Water must be kept out of a solar connector, to IP67, where its polyamide nose enters a sleeve with a smooth 9.7 mm bore. The nose has a 9.2 mm step there, 2.5 mm long, with a central groove 1.5 mm wide and 7.8 mm across its floor. The seal slides in axially, turns a quarter turn with the nose, and may add about 10 N to the push. Before first use the nose is packed in a rubber hood, and is then pulled out through the hood's steep-edged 8.1 mm neck, which must not take the seal with it. Temperatures run from -40 to +85 °C, and 300,000 are needed a year.

Being dragged through an 8.1 mm neck rules out a loose ring, which the steep edge would scoop off. I mould the seal straight into the groove as a second shot, in a 50 Shore A TPE that bonds to polyamide.

The foot fills the whole groove, 1.5 mm wide, and ends level with the step. From it stands one narrow rib, 0.6 mm wide at the root and 0.2 mm at the tip, reaching 10.1 mm in diameter. In the 9.7 mm bore it is squeezed 0.2 mm a side, which is 17% of the 1.15 mm from groove floor to crest.

The step leaves a 0.25 mm gap to the sleeve, and the narrow rib can spread into it, which keeps the push low. I expect about 8 N, to be tested. The rib's roots are rounded by 0.2 mm and its tip by 0.1 mm. An unsplit mould cup forms its front and crest, so no parting line crosses the sealing face.

The part in OpenSCAD (millimetres):

```openscad
// Mating seal.

$fn = 96;

GROOVE_D = 7.8;
GROOVE_W = 1.5;
SEAL_D = 10.1;
SEAL_RIB_W = 0.6;
SEAL_TIP_W = 0.2;
SEAL_EDGE = 0.1;
STEP_D = 9.2;
STEP_R = 0.2;

floor = GROOVE_D / 2;
step = STEP_D / 2;
crest = SEAL_D / 2;

// foot, which fills the groove
module foot() {
    hull() {
        for (side = [-1, 1])
            translate([floor + STEP_R, side * (GROOVE_W / 2 - STEP_R)])
                circle(r = STEP_R);
        translate([step - STEP_R, -GROOVE_W / 2])
            square([STEP_R, GROOVE_W]);
    }
}

// rib, with a rounded tip and a root that reaches into the foot
module rib() {
    slope = atan((SEAL_RIB_W - SEAL_TIP_W) / 2 / (crest - step));
    edge_y = SEAL_TIP_W / 2 - SEAL_EDGE * tan(45 - slope / 2);
    hull() {
        translate([step - STEP_R, -SEAL_RIB_W / 2])
            square([STEP_R, SEAL_RIB_W]);
        for (side = [-1, 1])
            translate([crest - SEAL_EDGE, side * edge_y])
                circle(r = SEAL_EDGE);
    }
}

module section() {
    // fillets between foot and rib
    offset(r = -STEP_R) offset(delta = STEP_R) {
        foot();
        rib();
    }
}

rotate_extrude() section();
```
